- This cover closes the battery bay of a floating drone. It comes off in the field whenever the pack is changed.
- The bay's opening is 60 x 161 mm; its centre is the datum.
- Round it, 16 M2.5 inserts stand on a 72 x 173 mm rectangle: three along each short side and seven along each long side, evenly spaced.
- The inserts' flanges stand 1.3 mm above the frame and stop the lid there. A 2 mm sponge gasket lies between.
- Neighbouring lids begin 40.2 mm from the centre on both long sides and 90.7 mm at one end. At the other end the box ends at 92.5 mm.
- The pack's lifting loop reaches to 2.5 mm below the flanges' tops.
- IP67: 1 m of water, 10 kPa.
- Yearly need: 20.

A lid that is taken off on a river bank should not have a wrong way round. The sheet is therefore symmetrical: 79.6 x 180.6 mm, with 3.8 mm from the screw line to every edge. That leaves 0.4 mm to the neighbouring lids.

It is routed from 1.5 mm phenolic laminate. Under 10 kPa the 60 mm span sees about 12 MPa and bends in by about 0.7 mm, so it stays clear of the lifting loop 2.5 mm below. Phenolic bears around 100 MPa.

The flanges take the screws' clamping force, so the lid needs no ribs or rim of its own, and the gasket is squeezed alike at every screw. The sixteen holes are 3.1 mm for M2.5, which allows for the spread of inserts in a printed frame.

The part in FreeCAD (millimetres):

```python
"""Battery lid. The bay's centre is at x = 0, y = 43.5; the underside is at z = 0."""

import FreeCAD as App
import Part
from FreeCAD import Vector

SKIN = 1.5
COARSE = {2: 2.6, 2.5: 3.1, 3: 3.6}
SEAM = 0.2
SEAM_X, SEAM_Y, EDGE_LINE, SEAM_INSET = 40, 47, 130, 4
LID_HALF = EDGE_LINE + SEAM_INSET - SEAM  # a lid has one margin all round, so it fits either way round


def panel_screws(x0, x1, y0, y1, along_x, along_y):
    xs = [x0 + (x1 - x0) * k / along_x for k in range(along_x + 1)]
    ys = [y0 + (y1 - y0) * k / along_y for k in range(1, along_y)]
    return [(x, y) for x in xs for y in (y0, y1)] + [(x, y) for x in (x0, x1) for y in ys]


INNER_X = SEAM_X - SEAM_INSET
INNER_Y = SEAM_Y - SEAM_INSET
BATTERY_LID_SCREWS = panel_screws(-INNER_X, INNER_X, -INNER_Y, EDGE_LINE, 2, 6)


def screw_holes(points, thread=2.5, fit=COARSE):
    return [Part.makeCylinder(fit[thread] / 2, SKIN + 2, Vector(x, y, -1)) for x, y in points]


def span(x0, x1, y0, y1, radius):
    box = Part.makeBox(x1 - x0, y1 - y0, SKIN, Vector(x0, y0, 0))
    corners = [e for e in box.Edges if e.BoundBox.ZLength > SKIN / 2]
    return box.makeFillet(radius, corners)


lid = span(SEAM - SEAM_X, SEAM_X - SEAM, SEAM - SEAM_Y, LID_HALF, 0.5)
lid = lid.cut(screw_holes(BATTERY_LID_SCREWS))

result = lid
Part.show(result)
```
